Two of these turn under the front corners of a robot vacuum and sweep dirt from walls toward its mouth. Radii count from the drive axis, heights from the floor.
- Drive stub: 5.4 mm square, from 16.4 down to 11.8 mm, with a pilot for a 2.2 mm screw from below.
- Above is a dish: its roof is at 16.4 mm out to radius 24, then slopes to 12 mm at radius 35. Beyond radius 41 a cover lies at 10 mm.
- Sweep the floor out to at least 73 mm.
- 150 rpm, 0.05 N m; 0.15 N m when jammed.
- It strikes chair legs and skirting, runs over cables, and must not mark them.
- Owners replace it; 120,000 a year.

Bristles alone would splay at the root and rigid arms would mark furniture, so I mould three soft TPU arms round three tufts of nylon. The arms end at radius 38, inside the cover's circle. The tufts start at 29, so 9 mm of each is held, and reach 82 mm.

The arms run level near the hub and then slope down. At radius 41 the tuft's top is about 9 mm high, 1 mm under the cover. Left free, the tips would end some 4 mm below floor level, so they press on the floor when fitted. The loose bristles give way long before they stall the drive, so a jam loads an arm: 0.15 / 0.038 = 3.9 N at its end, more nearer the hub, and the arm bends.

The mould parts along the middle of the arms, where the tufts lie. The hub has a 5.5 mm square socket, a recess that sinks the screw's head, and a ring groove on top that thins it. Its top at 15.6 mm stays 0.8 mm below the dish.

CAD program (build123d, mm):

```python
"""Side brush. A hub with three soft arms, moulded round the bristles."""

import functools
import math
from build123d import *

SIDES = (1, -1)
DRAFT = 0.6  # hidden faces over 3 mm high
DRIVE_SQUARE = 5.4
SIDE_REACH = 82
SIDE_ARMS = 3
SIDE_Z = 25


def rects(width, depth, *spots, corner=0):
    with BuildSketch() as outline:
        with Locations(*spots or [(0, 0)]):
            RectangleRounded(width, depth, corner) if corner else Rectangle(width, depth)
    return outline.sketch


def discs(diameter, *spots, bore=0):
    with BuildSketch() as outline:
        with Locations(*spots or [(0, 0)]):
            Circle(diameter / 2)
            if bore:
                Circle(bore / 2, mode=Mode.SUBTRACT)
    return outline.sketch


def poly(*corners, corner=0):
    turn = sum(a[0] * b[1] - b[0] * a[1] for a, b in zip(corners, corners[1:] + corners[:1]))
    with BuildSketch() as outline:
        Polygon(*(corners if turn > 0 else corners[::-1]), align=None)
        if corner:
            fillet(outline.vertices(), corner)
    return outline.sketch


def prism(outline, start, end, angle=None, on=Plane.XY):
    """A sketch extruded from one height to another. It narrows on its way by the draft; a negative angle widens it."""
    angle = DRAFT * (abs(end - start) > 3.01) if angle is None else angle
    way, solids = on.z_dir * math.copysign(1, end - start), []
    for face in outline.faces():
        with BuildPart() as body:
            extrude(on.offset(start) * face, abs(end - start), dir=way)
            if angle:
                draft([f for f in body.faces() if abs(f.normal_at().dot(way)) < 0.5], Plane(on.offset(start).origin, z_dir=way), angle)
        solids += body.solids()
    return Part(solids)


def spun(section, *spots, on=Plane.XY, arc=360):
    """A section of (radius, height) corners, or its sketch, revolved about each spot."""
    with BuildPart() as body:
        revolve(Plane.XZ * (poly(*section) if isinstance(section, list) else section), Axis.Z, arc)
    return Part([on * Pos(*spot) * solid for spot in spots or [(0, 0)] for solid in body.solids()])


def pocket(outline, start, end, angle=None, on=Plane.XY):
    add(prism(outline, start, end, angle, on), mode=Mode.SUBTRACT)


def swept(path, width, height):
    """A lens-shaped section along a path of (radius, height) corners."""
    with BuildLine(Plane.XZ) as line:
        FilletPolyline(*path, radius=14) if len(path) > 2 else Line(*path)
    with BuildSketch(Plane(line.line @ 0, (0, 1, 0), line.line % 0)) as section:
        with BuildLine():
            for side in SIDES:
                ThreePointArc((-width / 2, 0), (0, side * height / 2), (width / 2, 0))
        make_face()
    with BuildPart() as body:
        sweep(section.sketch, line.line)
    return body.part


TUFT_PATH = [(29, 10.9), (37, 8.5), (64, 1.5), (SIDE_REACH, 1.2)]


@functools.cache
def make_bristle_tuft():
    """Drawn as the floor bends it; free, it runs straight on and ends 4 mm lower."""
    return swept([TUFT_PATH[0], *TUFT_PATH[2:]], 3.2, 2.4)


def side_brush_blank():
    with BuildPart() as brush:
        add(spun([(1.2, 10), (2.6, 10), (2.7, 8.2), (5, 8.2), (11.6, 11), (12, 13), (11.6, 15.6), (1.2, 15.6)]))
        arm = swept([(8, 13.2), (21, 13.05), (38, 8.5)], 5.2, 4.2)
        add([arm.rotate(Axis.Z, 360 / SIDE_ARMS * k) for k in range(SIDE_ARMS)])
        pocket(discs(19, bore=10), 15.7, 13.2, 2)
        pocket(rects(DRIVE_SQUARE + 0.1, DRIVE_SQUARE + 0.1, corner=0.5), 16.4, SIDE_Z - 13.2)
    return brush.part


with BuildPart() as brush:
    add(side_brush_blank())
    add([make_bristle_tuft().rotate(Axis.Z, 360 / SIDE_ARMS * k) for k in range(SIDE_ARMS)], mode=Mode.SUBTRACT)

result = brush.part
```
